Our excavator's fuel and oil tanks have ten ports between them: drains, feeds, returns, spares and a breather. The tank's wall is 6 mm sheet steel with a 16 mm hole at each port. That's too thin for the thread, so each port needs a threaded piece on the outside of the wall.

Everything that screws in has an M14 × 1.5 thread, 12 mm long, and seals with its own ring on a flat face round the thread. Hexagons are 19 mm across flats. Pressure is next to nothing, under 0.1 bar, but mechanics will lean on the spanner, and the joint with the tank must never weep. We make 100 machines, so 1,000 pieces a year.

The piece only has to offer a thread, a flat face and something to weld. I turn it from 30 mm round bar of mild steel S235, which welds to the tank without fuss. The lathe faces the end, drills and taps it right through for M14 × 1.5 in the same clamping, and parts it off at 16 mm. A sawn face would be too rough and too far out of square for the sealing ring, so the faced end points away from the tank.

With 16 mm of length, the 12 mm thread goes fully home and 4 mm remain before the wall. The 30 mm diameter leaves an 8 mm wall round the thread. That gives the sealing ring a face wider than the 19 mm hexagon, and keeps the weld away from the thread.

A ring weld round the outside makes the joint tight. The tank's 16 mm hole is a little larger than the thread, so its edge doesn't get in the way. All ten ports take the same piece.

The part in build123d (millimetres):

```python
"""Tank coupling."""

import math
from build123d import *

COUPLING = 16


def run(spots, radii, closed):
    """Lines through the spots, with an arc at each corner that has a radius."""
    corners = []
    for k, (spot, radius) in enumerate(zip(spots, radii)):
        if radius and (closed or 0 < k < len(spots) - 1):
            back, on = (spots[k - 1] - spot).normalized(), (spots[(k + 1) % len(spots)] - spot).normalized()
            half = math.radians(back.get_angle(on)) / 2
            corners.append((spot + back * (radius / math.tan(half)), spot + (back + on).normalized() * (radius / math.sin(half) - radius), spot + on * (radius / math.tan(half))))
        else:
            corners.append((spot,))
    edges = []
    for corner, following in zip(corners, corners[1:] + [corners[0] if closed else None]):
        edges += [Edge.make_three_point_arc(*corner)] if len(corner) == 3 else []
        edges += [Edge.make_line(corner[-1], following[0])] if following and (following[0] - corner[-1]).length > 1e-5 else []
    return edges


def oblong(u0, u1, v0, v1, radius=0):
    return [(u0, v0, radius), (u1, v0, radius), (u1, v1, radius), (u0, v1, radius)]


def sketch(outline, plane=Plane.XY):
    edges = outline if isinstance(outline[0], Edge) else run([Vector(p[:2]) for p in outline], [p[2] if len(p) > 2 else 0 for p in outline], True)
    with BuildSketch(plane) as drawn:
        make_face(edges)
    return drawn.sketch


def spin(profile, mode=Mode.ADD):
    """Revolves a half section (r, z) about the z axis."""
    revolve(sketch(profile, Plane.XZ), Axis.Z, mode=mode)


def ring(bore, outside, low, high, edge=1.0):
    """A turned ring with its four edges chamfered, or left square if edge is 0, as here."""
    r, big = bore / 2, outside / 2
    spin([(r + edge, low), (big - edge, low), (big, low + edge), (big, high - edge), (big - edge, high), (r + edge, high), (r, high - edge), (r, low + edge)] if edge else oblong(r, big, low, high))


bore = 14
outside = 30
length = COUPLING
edge = 0.0

with BuildPart() as part:
    ring(bore, outside, 0, length, edge)

result = part.part
```
